A rover has several 12.7 mm tubes and posts that must stand square on a flat face and come off again for service. One kind of holder should do for all of them.

The face has four #6-32 holes in a square, 6.92 mm either way from the tube's axis. Screws 9.5 mm long come through it from behind; the face is 1.6 to 2.5 mm thick. In some places the tube runs on into or through the face, so the holder must be open at both ends. The narrowest face is a channel 38.1 mm wide, and nothing should overhang it.

Worst loads are 69 N across the tube close to the face, or 30 N sideways on a post 38 mm above it. Five are needed for the one rover we build a year.

The tube has to slide out again for service, so it mustn't be marked, and the hub clamps it: a reamed 12.7 mm bore, a 1.2 mm slit on one side and a single pinch screw across the slit. A set screw would dent a thin tube and hold it at one point only.

The body is 22 mm square, milled from 6061-T6, with four tapped holes for the face screws. It is 8 mm thick. Through the thinnest face, 7.9 mm of a 9.5 mm screw enters, so it never stands out at the far side.

The pinch screw sits in a lug that ends 18.5 mm from the axis, inside the 19.05 mm half width of the channel. The lug's roots bend each time the screw is tightened. A fillet of 2.2 mm eases the one on the thread's side. On the head's side the 6.4 mm relief for the screw's head cuts most of the fillet away and leaves a sharp corner 3.2 mm from the screw's axis. At 1 N m the screw pulls about 1000 / (0.2 x 3.5) = 1430 N, which bends the 8 x 4.9 mm section there to 1430 x 3.2 / 32 = 143 MPa. 6061-T6 yields at about 275 MPa, so the corner holds for the few times that the hub is opened, but the screw shouldn't be tightened harder. The slit cuts only the lug's side of the bore, so the rest of the ring stays whole and keeps the tube square.

The model, in build123d:

```python
"""Tube hub."""

from math import sqrt
from build123d import *

GRID = 38.1
PITCH = GRID / 2                    # large holes along a channel; also half a channel's width
TUBE = 12.7
SMALL = 3.7
SCREW = 3.5
HUB_R = 9.78                        # 0.770 inch hub circle
DIAGONAL = sqrt(0.5)
HUB_SQUARE = HUB_R * DIAGONAL
LEAD_IN = 0.3
HUB_W, HUB_T, HUB_CORNER = 22, 8, 3
LUG_END, LUG_W, PINCH_X, SLIT = 18.5, 11, 14.5, 1.2
SLIT_END = 4
COUNTERBORE = 6.4
CUT = Mode.SUBTRACT


def corners(a, b=None):
    return [(i * a, j * (b or a)) for i, j in ((1, 1), (-1, 1), (-1, -1), (1, -1))]


def pierced(outline, holes):
    """The face of a flat piece: its outline with the holes as inner wires."""
    return Face(outline.face().outer_wire(), [Wire.make_circle(d / 2, Plane((x, y, 0))) for d, points in holes.items() for x, y in points])


def turned_sketch(profile):
    """A half section from (r, z) points, to revolve about z."""
    return Plane.XZ * Face(Wire.make_polygon(profile))


def seat_profile(d, top, depth):
    """A bore with a lead-in at its mouth, as a half section."""
    return [(0, top), (d / 2 + LEAD_IN, top), (d / 2, top - LEAD_IN), (d / 2, top - depth), (0, top - depth)]


def lug_roots(sketch):
    return ShapeList(v for v in sketch.vertices() if abs(abs(v.Y) - LUG_W / 2) < 1e-3).sort_by(Axis.X)[:2]


def hub_sketch():
    with BuildSketch() as s:
        RectangleRounded(HUB_W, HUB_W, HUB_CORNER)
        with Locations((LUG_END / 2, 0)):
            Rectangle(LUG_END, LUG_W)
        fillet(s.vertices().group_by(Axis.X)[-1], 1)
        fillet(lug_roots(s), 2.2)
    return s.sketch


def pinch_sketch(x, z, seat=PITCH):
    """Half section of a pinch screw's hole along y: counterbored beyond the seat, clear on -y, tapped on +y."""
    head = [(COUNTERBORE / 2, -PITCH), (COUNTERBORE / 2, -seat)] if seat < PITCH else []
    points = [(0, -PITCH), *head, (SMALL / 2, -seat), (SMALL / 2, 0), (SCREW / 2, 0), (SCREW / 2, PITCH), (0, PITCH)]
    return Face(Wire.make_polygon([(x + r, y, z) for r, y in points]))


bore = TUBE
slit_from = SLIT_END

with BuildPart() as p:
    extrude(pierced(hub_sketch(), {SCREW: corners(HUB_SQUARE)}), HUB_T)
    revolve(turned_sketch(seat_profile(bore, HUB_T, HUB_T)), Axis.Z, mode=CUT)
    with Locations((slit_from, 0, 0)):
        Box(GRID, SLIT, GRID, align=(Align.MIN, Align.CENTER, Align.CENTER), mode=CUT)
    revolve(pinch_sketch(PINCH_X, HUB_T / 2, LUG_W / 2), Axis((PINCH_X, 0, HUB_T / 2), (0, 1, 0)), mode=CUT)

result = p.part
```
